- Backs the 2 mm rubber palm of a prosthetic hand and leads grip forces, up to about 150 N, into the metal chassis.
- Datum: centre of the wrist face; x toward the thumb, z toward the fingers, palm toward -y.
- The rubber's outer skin is given: 45 mm wide at the wrist, 83 mm at the knuckles.
- Four drive housings stand behind, at x = 28, 7.5, -13 and -33 at knuckle height (z = 95.5, 98.5, 96 and 89), with front faces at y = -10, -5.5, -5.5 and -12.5. Going up, the first leans 1° toward the thumb, the others 3°, 6.5° and 11° toward the little finger.
- M2 threads in the chassis: (-6.5, -15.5, 12.5) and (-6.5, -14, 39).
- A chassis window 4.8 mm wide, centred at x = -1 and leaning 5° toward the little finger, from z = 63 to 73.5; a 2 mm screw comes down into it from above, through x = -1.3, y = -1.5 at z = 71.5, leaning 2.4° the same way.
- Keep clear for the thumb: all beyond x = 0 below z = 40, and x = 4 to 33 below z = 50, less a 9 mm round in the upper corner at x = 33, as the thumb's root is oval. Two 5.5 mm screw heads sit at x = 0.5, z = 48 and 55. The chassis wall that they hold has its front at y = -14; its head spans x = -14.3 to 15.3, z = 43 to 59.
- The rubber's long edges hook behind this part at y = 3.6.
- 250 a year.

Rubber alone would sag between the drive housings under a 150 N grip, so it needs a hard shell that follows its inner face. That is a free-form surface with ribs and a lug, wanted 250 times a year. Powder-printed PA12 gives it without a mould.

The wall is 1.4 mm thick and lies 2 mm inside the rubber's skin. Four ribs, also 1.4 mm, reach back to the fronts of the housings, so the grip goes into metal instead of bending the wall.

Two pads 6.6 mm across stand on the chassis round the countersunk M2 screws. At the finger end a lug 4.4 mm wide reaches into the chassis window, and the screw from above threads into it. One large opening clears the thumb and both chassis screws. The long edges end at y = 3.6, so that the rubber can hook behind them.

The opening rises to z = 60 from x = -3 to 18, higher than the thumb and the screws need. The head of the chassis wall comes so near the rubber there that it would leave a wall of only about 0.2 mm near x = 17, z = 59, where powder-printed PA12 needs about 0.8 mm. The metal head, up to about 3 mm behind, backs the rubber instead. At the opening's upper corner near x = -2 the room for the head thins the wall to about 0.9 mm, which still prints.

CAD program (FreeCAD, mm):

```python
"""Palm shell. Backs the rubber palm, and leads the grip into the chassis by a rib on each drive housing."""

import math
import FreeCAD as App
import Part
from FreeCAD import Vector

# each finger: at, fan
INDEX = ((28, 5.5, 95.5), 1)
MIDDLE = ((7.5, 10, 98.5), -3)
RING = ((-13, 10, 96), -6.5)
LITTLE = ((-33, 3, 89), -11)
FINGERS = (INDEX, MIDDLE, RING, LITTLE)
LEDGE = -15.3
PLATE_V = -56
ARCH_X, ARCH_R = 25, 220  # the knuckle row, the covers' edges and the ribs fall toward the little finger on this arc
FLANK = 7.3
RIB_IN = 7.8
RIB_R = (6, 4)
FRONT_U = 15.5
FLUTE = (-2, 2.2, 79.5)
LOCK_Y = -1.5
WINDOW = (6, 16.4)
WINDOW_WIDE = 4.8
COVER_LUG = 4.4
WALL_Y = (-14, -9.5)
WALL_HEAD = (43, 59)
BLOCK_FRONT = -15.5
PALM_ROWS = [(0, -23, 22.5, -20, 24.2, 2.1, 2.1, 0, 0), (7, -28, 27, -22, 24.8, 2.4, 2.3, 0, 0), (14, -32.3, 32, -22.8, 25, 2.7, 2.4, 0, 0), (26, -35.7, 36.8, -23, 25, 3.2, 2.5, 0, 0.5),
             (40, -38.8, 39.5, -22.5, 25, 4, 2.6, 0.3, 1.8), (55, -41.2, 39.8, -20.8, 24.8, 4.8, 2.6, 2.4, 3), (71, -43.2, 39.5, -18.6, 24.4, 5.2, 2.5, 4.6, 3.2),
             (77, -43.4, 39.4, -17.2, 24.1, 5.2, 2.5, 5.4, 3), (81, -43.4, 39.3, -14.6, 24, 5.2, 2.5, 6.4, 2.6), (86, -43.4, 39.2, -9, 23.8, 4.8, 2.5, 5, 2), (96, -43.4, 39.2, -8, 23.6, 4.8, 2.5, 5, 2)]
THENAR = [(0, 0), (14, 0), (34, 5), (52, 5.5), (74, 0), (96, 0)]  # the corner gives way to the thumb in the key grip
PALM_MID = 2
PALM_WALL = 2
PALM_LIP = 80.5
PALM_SHELL_T, PALM_SHELL_Z, PALM_SHELL_SCREWS = 1.4, (8, 77.5), [(-6.5, BLOCK_FRONT, 12.5), (-6.5, WALL_Y[0], 39)]  # the hard shell under the rubber
THUMB_WAY = [(-3, 0), (50, 0), (50, 40), (33.5, 40), (33.5, 51, 9), (18, 51, 2), (18, 60, 2), (-3, 60, 3)]  # x, z of its opening for the thumb, the chassis screws and the head of the chassis wall, which leaves too little room for a wall
BEAD_Y = (3.6, 9.5)


def pos(x, y, z):
    return App.Placement(Vector(x, y, z), App.Rotation())


def lean_by(angle):
    return App.Placement(Vector(0, 0, 0), App.Rotation(Vector(0, 1, 0), angle))


def placed(shape, placement):
    return shape.transformed(placement.toMatrix())


def fanned(f):
    at, fan = f
    return pos(*at) * lean_by(fan)


LOCK_LEAN = (MIDDLE[1] + RING[1]) / 2  # a window leans midway between the drive housings beside it, and its screw half as much
LOCK = pos(FLUTE[0], LOCK_Y, FLUTE[2]) * lean_by(LOCK_LEAN)
LOCK_SCREW = LOCK * pos(0, 0, -8) * lean_by(-LOCK_LEAN / 2) * pos(0, 0, 7.8)


def closed(turns):
    """A face from corners, each one point or the three of an arc."""
    edges = []
    for here, after in zip(turns, turns[1:] + turns[:1]):
        if len(here) == 3:
            edges.append(Part.Arc(*here).toShape())
        if (after[0] - here[-1]).Length > 1e-6:
            edges.append(Part.makeLine(here[-1], after[0]))
    return Part.Face(Part.Wire(edges))


def outline(*corners):
    """A polygon of corners (x, y), or (x, y, radius) where they are rounded."""
    points, turns = [Vector(c[0], c[1], 0) for c in corners], []
    for k, (p, corner) in enumerate(zip(points, corners)):
        r = corner[2] if len(corner) == 3 else 0
        if not r:
            turns.append([p])
            continue
        a = (points[k - 1] - p).normalize()
        b = (points[(k + 1) % len(points)] - p).normalize()
        half = a.getAngle(b) / 2
        middle = (a + b).normalize()
        turns.append([p + a * (r / math.tan(half)), p + middle * (r / math.sin(half) - r), p + b * (r / math.tan(half))])
    return closed(turns)


def block(x, y, z):
    return Part.makeBox(x[1] - x[0], y[1] - y[0], z[1] - z[0], Vector(x[0], y[0], z[0]))


def between(rows, at):
    """The row at a place between the given ones, on smooth curves that never overshoot."""
    k = max([0] + [i for i, row in enumerate(rows[:-1]) if row[0] <= at])
    h = rows[k + 1][0] - rows[k][0]
    t, out = (at - rows[k][0]) / h, []
    for c in range(1, len(rows[0])):
        rates = [(rows[i + 1][c] - rows[i][c]) / (rows[i + 1][0] - rows[i][0]) for i in (max(k - 1, 0), k, min(k + 1, len(rows) - 2))]
        p, q = (2 * a * b / (a + b) if a * b > 0 else 0 for a, b in zip(rates, rates[1:]))
        out.append((1 + 2 * t) * (1 - t) ** 2 * rows[k][c] + t * (1 - t) ** 2 * h * p + t * t * (3 - 2 * t) * rows[k + 1][c] + t * t * (t - 1) * h * q)
    return out


def oval(angle, fullness):
    """A point of the unit superellipse."""
    c, s = math.cos(math.radians(angle)), math.sin(math.radians(angle))
    r = (abs(c) ** fullness + abs(s) ** fullness) ** (-1 / fullness)
    return r * c, r * s


def skin(rings):
    """A smooth solid through rings of points."""
    wires = []
    for ring in rings:
        curve = Part.BSplineCurve()
        curve.interpolate(Points=ring, PeriodicFlag=True, Parameters=[float(i) for i in range(len(ring) + 1)])
        wires.append(Part.Wire([curve.toShape()]))
    return Part.makeLoft(wires, True, False, False, 8)


def lock_lug():
    """The lug in the chassis window, which the screw draws up against the window's top."""
    r = COVER_LUG / 2
    top, bottom = -WINDOW[0] - r, WINDOW_WIDE / 2 - WINDOW[1]
    face = closed([[Vector(r, 3, top), Vector(0, 3, top + r), Vector(-r, 3, top)],
                   [Vector(-r, 3, bottom), Vector(0, 3, bottom - r), Vector(r, 3, bottom)]])
    return placed(face.extrude(Vector(0, -25, 0)), LOCK)


def lock_pilot(screw):
    return placed(Part.makeCylinder(1.55 / 2, WINDOW[1], Vector(0, 0, 0), Vector(0, 0, -1)), screw)


def nut_rib(f, side):
    rib = outline((side * FLANK, -6), (side * FLANK, -FRONT_U, RIB_R[0]), (-side * RIB_IN, -FRONT_U, RIB_R[1]), (-side * RIB_IN, -6))
    return placed(rib.extrude(Vector(0, 0, LEDGE - PLATE_V)), fanned(f) * pos(0, 0, PLATE_V))


def arch_drop(x):
    return ARCH_R - math.sqrt(ARCH_R ** 2 - (x - ARCH_X) ** 2)


def arched_block(x, y, z):
    """A block whose top follows the arch of height z[1]."""
    left, crown, right = [Vector(u, y[0], z[1] - arch_drop(u)) for u in (x[0], ARCH_X, x[1])]
    face = closed([[left, crown, right], [Vector(x[1], y[0], z[0])], [Vector(x[0], y[0], z[0])]])
    return face.extrude(Vector(0, y[1] - y[0], 0))


def palm_point(z, angle, inset=0):
    """A point of the palm's skin; the angle runs from the thumb's side round the back."""
    x0, x1, _, back, full_front, full_back, _, _ = between(PALM_ROWS, z)
    behind = angle % 360 < 180
    c, s = oval(angle, full_back if behind else full_front)
    x = (x0 + x1) / 2 + c * ((x1 - x0) / 2 - inset)
    _, _, front, _, _, _, hollow, fall = between(PALM_ROWS, min(z + arch_drop(x) * z / PALM_LIP, PALM_ROWS[-1][0]))
    deep = back - PALM_MID if behind else PALM_MID - front - hollow * math.cos(c * math.pi / 2) ** 2 - fall * c - between(THENAR, z)[0] * max(c, 0) ** 2
    return Vector(x, PALM_MID + s * (deep - inset), z)


def palm_skin(inset=0):
    """The palm's body, less an inset all round."""
    return skin([[palm_point(h, a, inset) for a in range(70, 430, 10)] for h in range(0, PALM_ROWS[-1][0] + 1, 3)])


shell = arched_block((-50, 50), (-50, BEAD_Y[0]), PALM_SHELL_Z)
thumb_way = outline(*THUMB_WAY).rotated(Vector(0, 0, 0), Vector(1, 0, 0), 90).translated(Vector(0, -50, 0))
shell = shell.cut(thumb_way.extrude(Vector(0, 100, 0)))
shell = shell.common(palm_skin(PALM_WALL + 0.02))

hollow = palm_skin(PALM_WALL + PALM_SHELL_T)
for f in FINGERS:
    rib = block((-PALM_SHELL_T / 2, PALM_SHELL_T / 2), (-40, -FRONT_U), (PLATE_V + 1 if f is LITTLE else -35, LEDGE))
    hollow = hollow.cut(placed(rib, fanned(f)))
for x, y, z in PALM_SHELL_SCREWS:
    hollow = hollow.cut(Part.makeCylinder(6.6 / 2, y + 30, Vector(x, y, z), Vector(0, -1, 0)))
hollow = hollow.cut(lock_lug())
shell = shell.cut(hollow)

shell = shell.cut(lock_pilot(LOCK_SCREW))
shell = shell.cut(nut_rib(INDEX, 1).translated(Vector(0.1, -0.05, 0)))
shell = shell.cut(block((-17, 17), WALL_Y, (WALL_HEAD[0], WALL_HEAD[1] + 0.5)))  # room for the head of the chassis wall

# countersunk screw holes, open toward the palm
for x, y, z in PALM_SHELL_SCREWS:
    seat = Vector(x, y - 2.4, z)
    shell = shell.cut(Part.makeCylinder(2.25, 9, seat, Vector(0, -1, 0)))
    shell = shell.cut(Part.makeCone(2.25, 0, 2.25, seat, Vector(0, 1, 0)))
    shell = shell.cut(Part.makeCylinder(1.1, 9, seat, Vector(0, 1, 0)))

result = shell
Part.show(result)
```
